The output of a waterproof model-car servo takes 0.88 N·m at stall with 88 N sideways on its spline, whose end stands in mud and water. With heights from the underside of its wheel, it is driven at 2.93:1 by a 14-tooth pinion (module 0.4, shift +0.4, axis 11 mm away, from height 0.3 to 4.4, with a 14.5 mm wheel on top of it up to 6.6) and runs in two 6 × 10 × 3 mm bearings: one held by its outer ring from -1.6 to 1.4, the other round the shaft from 6.9 to 9.9. A 6 × 1.2 mm O-ring seals at 10.7, and standard horns fit a 25-tooth spline of 5.9 mm, 4.1 mm long up to 16.4, with an M3 × 6 screw. Fixed stops at radius 5.35 to 7.35, above height 4.3, end its travel at 93° each way from the side away from the pinion, and an acetal insert with flats, 5.24 × 4.04 × 2.7 mm, links it to an angle sensor below. Make 50,000 a year.

Teeth, spline, stop lug and a flatted socket on one axis would take many cuts from bar, so the gear is metal injection moulded in one piece. Stainless 420 resists the water and hardens for the teeth, which see about 1,250 MPa of contact stress at stall.

The wheel has 41 teeth, shift -0.4, and is 4 mm thick. A 12.4 mm hub below it holds the lower bearing. Only that recess and the 5.99 mm journal are ground. The journal serves both the upper bearing and the O-ring; at the bearing's middle it sees 88 N × 5.95 mm / 20.5 mm³ = 26 MPa in bending.

The spline's grooves run out in a cone that leads the O-ring onto the journal. The horn screw's hole is blind, with over 3 mm of steel between it and the socket, so no water gets through.

The stop lug is 2.4 mm wide and reaches 7.2 mm radius. It grows out of the collar with 0.5 mm fillets, because it takes 140 N at stall.

CAD program (FreeCAD, mm):

```python
"""Output gear; z = 0 is the underside of its wheel.

The levels from WHEEL_1_Z to INSERT_Z count from the upper seam of the servo's case, 3.3 mm below that.
"""

import FreeCAD as App
import Part
from FreeCAD import Vector
from math import acos, atan2, cos, pi, radians, sin, sqrt, tan

FINE_DRAFT = 0.6
EDGE_R = 0.2
LEAD_IN = 0.3


class Teeth:
    def __init__(self, module, count, shift, backlash=0.015):
        self.module = module
        self.count = count
        self.shift = shift
        self.backlash = backlash  # comes off each tooth

    @property
    def pitch_d(self):
        return self.module * self.count

    @property
    def tip_d(self):
        return self.module * (self.count + 2 + 2 * self.shift)

    @property
    def root_d(self):
        return self.tip_d - 4.5 * self.module


OUTPUT_WHEEL = Teeth(0.4, 41, -0.4, 0.025)
PRESSURE_ANGLE = 20
FACE_1 = 1
FACE_3 = 2.2
FACE_4 = 4
OUTPUT_PLAY = 0.1
GEAR_GAP, CASE_GAP = 0.4, 0.3  # from a wheel to the next one over it, and to the housing
BEARING_PRESS = 0.006
BEARING_SLIP = 0.01  # play of the inner rings
BREAK = 0.1  # small steps, and overruns of cuts
WHEEL_1_Z = CASE_GAP
WHEEL_2_Z = WHEEL_1_Z + FACE_1 + GEAR_GAP
LOWER_BEARING_Z = WHEEL_2_Z
OUTPUT_Z = 3.3
WHEEL_3_Z = OUTPUT_Z + FACE_4 + GEAR_GAP
UPPER_BEARING_Z = WHEEL_3_Z + FACE_3 + CASE_GAP
SPLINE_D, SPLINE_ROOT_D, SPLINE_COUNT, SPLINE_LAND = 5.9, 5.3, 25, 0.12  # standard 25T servo spline
SPLINE_L, SPLINE_CHAMFER = 4.1, 0.4
SPLINE_TOP = 19.7  # above the upper seam
HORN_THREAD, HORN_PITCH, HORN_THREAD_L, HORN_HOLE_L = 3, 0.5, 6.5, 8  # for the standard M3 x 6 horn screw
SPLINE_RUN_OUT = 0.6  # the grooves rise to the journal and lead the shaft ring onto it
COLLAR_D = 7
OUTPUT_HUB_D = 12.4
BEARING = (6, 10, 3)  # MR106ZZ: bore, outside, width. Rated 218 N static; stall with 88 N on the spline puts 145 N on the lower and 180 N on the upper
RELIEF_D, RELIEF_H = 8.6, 0.1  # clears a bearing's inner ring and shield
STOP_R, STOP_W, STOP_ROOT_R = 7.2, 2.4, 0.5  # stop lug on the output wheel
STOP_TOP = UPPER_BEARING_Z - CASE_GAP
SOCKET_D, SOCKET_FLATS, INSERT_L = 5.2, 4, 2.7
INSERT_Z = LOWER_BEARING_Z + BEARING[2] + RELIEF_H
AXIS = Vector(0, 0, 1)


def turned(*points):
    """A round piece from the (radius, z) corners of its half section; its seam lies in a gap of the teeth and of the spline."""
    corners = [Vector(r, 0, z) for r, z in points]
    section = Part.Face(Part.makePolygon(corners + corners[:1]))
    section.rotate(Vector(0, 0, 0), AXIS, 180 / OUTPUT_WHEEL.count)
    return section.revolve(Vector(0, 0, 0), AXIS, 360)


def drill_point(d):
    return d / 2 / tan(radians(59))


def arc(a, b, c):
    return Part.Arc(a, b, c).toShape()


def tooth_outline(teeth, z):
    """Involute teeth with rounded roots; one tooth points along +x."""
    alpha = radians(PRESSURE_ANGLE)
    base, tip, root = teeth.pitch_d / 2 * cos(alpha), teeth.tip_d / 2, teeth.root_d / 2
    foot = max(base, root + 0.25 * teeth.module)
    thickness = teeth.module * (pi / 2 + 2 * teeth.shift * tan(alpha)) - teeth.backlash
    radii = [foot + (tip - foot) * k for k in (0, 0.15, 0.5, 1)]
    flank = [(r, thickness / teeth.pitch_d + tan(alpha) - alpha - tan(acos(base / r)) + acos(base / r)) for r in radii]
    step = 2 * pi / teeth.count

    def at(r, a):
        return Vector(r * cos(a), r * sin(a), z)

    def spline(points):
        curve = Part.BSplineCurve()
        curve.interpolate(points)
        return curve.toShape()

    edges = []
    for k in range(teeth.count):
        rising = [at(r, k * step - half) for r, half in flank]
        falling = [at(r, k * step + half) for r, half in reversed(flank)]
        edges.append(spline(rising))
        edges.append(arc(rising[-1], at(tip, k * step), falling[0]))
        edges.append(spline(falling))
        edges.append(arc(falling[-1], at(root, (k + 0.5) * step), at(foot, (k + 1) * step - flank[0][1])))
    return Part.Wire(edges)


def tooth_gaps(teeth, z0, z1):
    """The gaps between the teeth, from z0 to z1."""
    blank = Part.makeCylinder(teeth.tip_d / 2 + 0.2, z1 - z0, Vector(0, 0, z0))
    return blank.cut(Part.Face(tooth_outline(teeth, z0)).extrude(Vector(0, 0, z1 - z0)))


def root_edges(part, z, within):
    """Edges at height z where a boss meets the face that it stands on; within: the most that they lie from the middle, along and across."""
    boxes = [(edge, edge.BoundBox) for edge in part.Edges]
    return [edge for edge, box in boxes if box.ZMin > z - 0.001 and box.ZMax < z + 0.001
            and max(-box.XMin, box.XMax) < within[0] and max(-box.YMin, box.YMax) < within[1]]


JOURNAL_D, RECESS_D = BEARING[0] - BEARING_SLIP, BEARING[1] - BEARING_PRESS
HUB_Z = LOWER_BEARING_Z - OUTPUT_Z
RECESS_Z = HUB_Z + BEARING[2]
SOCKET_Z = INSERT_Z - OUTPUT_Z
JOURNAL_Z = UPPER_BEARING_Z - OUTPUT_PLAY - OUTPUT_Z
OUTPUT_L = SPLINE_TOP - OUTPUT_Z
SPLINE_Z = OUTPUT_L - SPLINE_L
JOURNAL_TOP = SPLINE_Z - SPLINE_RUN_OUT


def lug_outline(z, inset):
    """Outline of the stop lug and its round root at z, moved inward by inset."""
    r, w, end = COLLAR_D / 2 - inset, STOP_W / 2 - inset, STOP_R - inset
    root_r, edge_r = STOP_ROOT_R + inset, EDGE_R - inset
    cy = w + root_r
    cx = sqrt((r + root_r) ** 2 - cy ** 2)
    a = atan2(cy, cx)
    middle = 5 * pi / 4 + a / 2
    tx, ty = r * cos(a), r * sin(a)
    mx, my = cx + root_r * cos(middle), cy + root_r * sin(middle)
    ex, ey = end - edge_r, w - edge_r
    bevel = edge_r * sqrt(0.5)

    def at(x, y):
        return Vector(x, y, z)

    return Part.Wire([
        Part.LineSegment(at(end, -ey), at(end, ey)).toShape(),
        arc(at(end, ey), at(ex + bevel, ey + bevel), at(ex, w)),
        Part.LineSegment(at(ex, w), at(cx, w)).toShape(),
        arc(at(cx, w), at(mx, my), at(tx, ty)),
        arc(at(tx, ty), at(-r, 0), at(tx, -ty)),
        arc(at(tx, -ty), at(mx, -my), at(cx, -w)),
        Part.LineSegment(at(cx, -w), at(ex, -w)).toShape(),
        arc(at(ex, -w), at(ex + bevel, -ey - bevel), at(end, -ey)),
    ])


def spline_groove(z):
    """One vee groove of the spline, across the shaft at z."""
    mouth = pi * SPLINE_D / SPLINE_COUNT - SPLINE_LAND
    root, rim = SPLINE_ROOT_D / 2, SPLINE_D / 2
    flank = (mouth - SPLINE_LAND) / 2 / (rim - root)
    corners = [Vector(root, -SPLINE_LAND / 2, z), Vector(rim + BREAK, -mouth / 2 - BREAK * flank, z),
               Vector(rim + BREAK, mouth / 2 + BREAK * flank, z), Vector(root, SPLINE_LAND / 2, z)]
    return Part.Face(Part.makePolygon(corners + corners[:1]))


def two_flats(d, across, z):
    r, y = d / 2, across / 2
    x = sqrt(r ** 2 - y ** 2)
    return Part.Face(Part.Wire([
        arc(Vector(x, -y, z), Vector(r, 0, z), Vector(x, y, z)),
        Part.LineSegment(Vector(x, y, z), Vector(-x, y, z)).toShape(),
        arc(Vector(-x, y, z), Vector(-r, 0, z), Vector(-x, -y, z)),
        Part.LineSegment(Vector(-x, -y, z), Vector(x, -y, z)).toShape(),
    ]))


tip, spline_r, hub_r = OUTPUT_WHEEL.tip_d / 2, SPLINE_D / 2, OUTPUT_HUB_D / 2
core_d = HORN_THREAD - HORN_PITCH

# Hub with the recess for the lower bearing, wheel, one journal for the upper bearing and the shaft ring, and spline
gear = turned((0, SOCKET_Z), (RELIEF_D / 2, SOCKET_Z), (RELIEF_D / 2, RECESS_Z), (RECESS_D / 2, RECESS_Z), (RECESS_D / 2, HUB_Z + LEAD_IN),
              (RECESS_D / 2 + LEAD_IN, HUB_Z), (hub_r, HUB_Z), (hub_r, 0), (tip, 0), (tip, FACE_4 - EDGE_R), (tip - EDGE_R, FACE_4),
              (JOURNAL_D / 2, FACE_4), (JOURNAL_D / 2, JOURNAL_TOP), (spline_r, JOURNAL_TOP), (spline_r, OUTPUT_L - SPLINE_CHAMFER),
              (spline_r - SPLINE_CHAMFER, OUTPUT_L), (0, OUTPUT_L))

# Stop lug, and the collar under the upper bearing
lug_top = STOP_TOP - OUTPUT_Z
lug = Part.makeLoft([lug_outline(FACE_4, 0), lug_outline(lug_top, (lug_top - FACE_4) * tan(radians(FINE_DRAFT)))], True, True)
gear = gear.fuse(lug).removeSplitter()
gear = gear.makeFillet(CASE_GAP, root_edges(gear, FACE_4, (STOP_R + BREAK, STOP_R)))
collar_r, collar_h = (COLLAR_D - BREAK) / 2, JOURNAL_Z - FACE_4
gear = gear.fuse(Part.makeCone(collar_r, collar_r - collar_h * tan(radians(FINE_DRAFT / 2)), collar_h, Vector(0, 0, FACE_4)))

# Teeth and spline
gear = gear.cut(tooth_gaps(OUTPUT_WHEEL, 0, FACE_4))
groove = spline_groove(JOURNAL_TOP).extrude(Vector(0, 0, OUTPUT_L - JOURNAL_TOP))
gear = gear.cut([groove.rotated(Vector(0, 0, 0), AXIS, k * 360 / SPLINE_COUNT) for k in range(SPLINE_COUNT)])
gear = gear.fuse(turned((0, JOURNAL_TOP), (JOURNAL_D / 2, JOURNAL_TOP), (SPLINE_ROOT_D / 2 - BREAK, JOURNAL_TOP + SPLINE_RUN_OUT),
                        (0, JOURNAL_TOP + SPLINE_RUN_OUT)))

# Blind thread for the horn screw
gear = gear.cut(turned((0, OUTPUT_L), (HORN_THREAD / 2, OUTPUT_L), (HORN_THREAD / 2, OUTPUT_L - HORN_THREAD_L), (core_d / 2, OUTPUT_L - HORN_THREAD_L),
                       (core_d / 2, OUTPUT_L - HORN_HOLE_L), (0, OUTPUT_L - HORN_HOLE_L - drill_point(core_d))))

# Socket for the drive insert
gear = gear.cut(two_flats(SOCKET_D, SOCKET_FLATS, SOCKET_Z).extrude(Vector(0, 0, INSERT_L))).removeSplitter()
gear = gear.makeChamfer(LEAD_IN, root_edges(gear, SOCKET_Z, (SOCKET_D / 2 + BREAK, SOCKET_D / 2 + BREAK)))

result = gear
Part.show(result)
```
